Under the roots of the fingers, a haptic glove must press on the skin at 20 or more separate points, each fed with air at 62 kPa. This part spreads the air from 25 tubes to those points. It lies on a curved surface: an ellipse with half axes of 16 mm toward the palm and 20 mm along the hand, swept at a radius of 149 mm about the centre of the knuckles' arch. A 0.5 mm membrane lies between surface and part and closes its front; a 1.2 mm backing closes its rear. The tubes, 1.2 mm outside, enter the little-finger end in two alternating rows 1.3 mm apart, 0.8 mm from tube to tube. Their jacket stops at the part's end face, and they reach 3 mm in. The room is 75 mm along the arch by 25 mm. It flexes with the hand, and 100 are made a year.

The part must bend with the palm and bond to its two covers, so it is silicone, pressed to the curve of the knuckles. It is 22 mm wide and covers 26.5° of arch, about 69 mm at a radius of 150.

All 25 tubes are used: pockets of 3.6 mm in rows of 8, 9 and 8, 6.6 mm apart along the arch and 6.3 across. At 62 kPa each presses with 0.062 × 10.2 = 0.63 N. The pockets are 0.5 mm deep in front, and the 0.35 mm grooves run on the back. In 2 mm of silicone that leaves 1.15 between them, so a groove can cross behind a pocket. Nine grooves at 0.7 mm pitch take 5.95 mm, just inside a row's 6.3.

The tube end is 3.2 mm thick for 8 mm, flush with the backing. Its sockets are 3.6 and 4.8 mm deep, and a slide in the mould forms them.

The model, in CadQuery:

```python
"""Upper panel."""

import math
import cadquery as cq

ARCH_R = 149
KNUCKLE = (16, 20)  # half thickness, half height
MEMBRANE = 0.5
POCKET = 0.5
GROOVE = 0.35
PALM_PANEL, ARMATURE, TACTOR_D, VIA, LANE_PITCH = 2, 1.2, 3.6, 0.6, 0.7
PAD_HEADER, FIELD_START = 8, 11.8  # from the outlet: the block that takes the tubes, the first tactors
UPPER_PAD = (150, 22)
UPPER_SWEEP = 26.5
UPPER_FIELD = ((8, 9, 8), 6.6, 6.3)
TUBE_D = 1.2
SOCKET_DEPTHS = (3.6, 4.8)
STAGGER = 0.8
ROW_GAP = 1.3
PAD_ROWS = [(PALM_PANEL + ARMATURE + s * ROW_GAP) / 2 for s in (-1, 1)]  # heights of a pad's two rows of sockets
PAD_MIDDLE = sum(PAD_ROWS) / 2


def channel(points, width=GROOVE):
    """A groove of even width along these points."""
    points = [cq.Vector(*p) for p in points]
    ways = [(b - a).normalized() for a, b in zip(points, points[1:])]
    sides = [
        cq.Vector(-(u + v).y, (u + v).x) * (width / 2 / (1 + u.dot(v)))
        for u, v in zip([ways[0], *ways], [*ways, ways[-1]])
    ]
    outline = [p - s for p, s in zip(points, sides)] + [p + s for p, s in zip(points, sides)][::-1]
    return [(p.x, p.y) for p in outline]


PAD_TUBES = 25


def tactor_field(counts, along, across):
    """Each tactor's place and groove, as (along, across) from the middle of the outlet."""
    field = []
    for row, count in enumerate(counts):
        v = (row - (len(counts) - 1) / 2) * across
        for k in range(count):
            u = FIELD_START + (k + (max(counts) - count) / 2) * along
            lane = v + LANE_PITCH * ((k + 1) // 2) * (-1) ** k
            field.append(((u, v), [(PAD_HEADER + 0.8, lane), (u, lane)] + [(u, v)] * (k > 0)))
    return field


def pad_ports(rise, stagger):
    """The sockets' middles in the outlet's face; rise(v) is the height between the two rows."""
    ports = []
    for k in range(PAD_TUBES):
        v = (k - PAD_TUBES // 2) * stagger
        normal = cq.Vector(rise(v - 0.01) - rise(v + 0.01), 0.02).normalized() * ((k % 2 - 0.5) * ROW_GAP)
        ports.append((v + normal.x, rise(v) + normal.y))
    return ports


UPPER_SEAM = math.degrees(PAD_HEADER / UPPER_PAD[0])  # where header and armature meet
UPPER_OUTLET = cq.Plane(origin=(0, 0, UPPER_PAD[0]), xDir=(0, 0, 1), normal=(1, 0, 0))
REACH = 20


def pad_plane():
    """The sketch plane of the cutters, whose coordinates are x and z."""
    return cq.Workplane("XZ", origin=(0, -5, 0))


def pad_cutter(outlines):
    sketch = pad_plane()
    for outline in outlines:
        sketch = sketch.polyline(outline).close()
    return sketch.extrude(REACH)


def upper_layer(low, thickness, angles=(0, UPPER_SWEEP)):
    """A layer of the pad under the fingers, about the centre of the knuckles' arch."""
    radius, width = UPPER_PAD
    profile = (
        cq.Sketch()
        .ellipse(KNUCKLE[0] + low + thickness, KNUCKLE[1] + low + thickness)
        .ellipse(KNUCKLE[0] + low, KNUCKLE[1] + low, mode="s")
        .push([(-KNUCKLE[0], radius - ARCH_R)])
        .rect(2 * KNUCKLE[0], width, mode="i")
        .reset()
    )
    return (
        cq.Workplane("YZ", origin=(0, 0, ARCH_R))
        .placeSketch(profile)
        .revolve(angles[1] - angles[0], (0, -ARCH_R), (1, -ARCH_R))
        .rotate((0, 0, 0), (0, 1, 0), angles[0])
    )


def upper_core(height):
    """The body under this height in the layer."""
    grow = MEMBRANE + height
    return (
        cq.Workplane("YZ")
        .moveTo(0, ARCH_R)
        .ellipse(KNUCKLE[0] + grow, KNUCKLE[1] + grow)
        .revolve(UPPER_SWEEP + 24, (0, 0), (1, 0))
        .rotate((0, 0, 0), (0, 1, 0), -12)
    )


def upper_rise(v):
    thick, high = (half + MEMBRANE + PAD_MIDDLE for half in KNUCKLE)
    return thick * math.sqrt(1 - ((v + UPPER_PAD[0] - ARCH_R) / high) ** 2)


def upper_place(u, v):
    angle = u / UPPER_PAD[0]
    return (UPPER_PAD[0] + v) * math.sin(angle), (UPPER_PAD[0] + v) * math.cos(angle)


def laid(points, fine=12):
    (u0, v), (u1, _) = points[:2]
    count = math.ceil((u1 - u0) / fine)
    return [upper_place(u0 + (u1 - u0) * i / count, v) for i in range(count + 1)] + [upper_place(*p) for p in points[2:]]


field = tactor_field(*UPPER_FIELD)
tactors = [upper_place(*at) for at, _ in field]
lanes = sorted(points[0] for _, points in field)
ends = [(SOCKET_DEPTHS[k % 2], (k - PAD_TUBES // 2) * STAGGER) for k in range(PAD_TUBES)]

blank = upper_layer(MEMBRANE, PALM_PANEL + ARMATURE, (0, UPPER_SEAM)).union(
    upper_layer(MEMBRANE, PALM_PANEL, (UPPER_SEAM, UPPER_SWEEP))
)

fans = [
    channel([upper_place(*p) for p in ((u + 0.2, v), (u - 0.5, v), (SOCKET_DEPTHS[1] + 0.6, end[1]), end)])
    for (u, v), end in zip(lanes, ends)
]
pockets = (
    pad_plane()
    .pushPoints(tactors)
    .circle(TACTOR_D / 2)
    .extrude(REACH)
    .union(pad_cutter(fans))
    .intersect(upper_core(POCKET))
)

grooves = pad_cutter([channel(laid(points)) for _, points in field]).cut(upper_core(PALM_PANEL - GROOVE))

layer = (
    blank.cut(pockets)
    .cut(grooves)
    .cut(pad_plane().pushPoints(tactors).rect(VIA, VIA).extrude(REACH))
    .cut(pad_cutter([channel([upper_place(u - 0.2, v), upper_place(u + 0.4, v)], GROOVE + 0.04) for u, v in lanes]))
)

ports = pad_ports(upper_rise, STAGGER)
for row, depth in enumerate(SOCKET_DEPTHS):
    # the ways from the membrane's side up into the sockets
    risers = pad_cutter(
        [channel([upper_place(depth - 0.5, v), upper_place(depth + 0.1, v)]) for _, v in ends[row::2]]
    ).intersect(upper_core(PAD_ROWS[row]))
    sockets = (
        cq.Workplane(UPPER_OUTLET)
        .workplane(offset=-0.5)
        .pushPoints(ports[row::2])
        .circle(TUBE_D / 2)
        .extrude(depth + 0.5)
    )
    layer = layer.cut(risers).cut(sockets)

result = layer
```
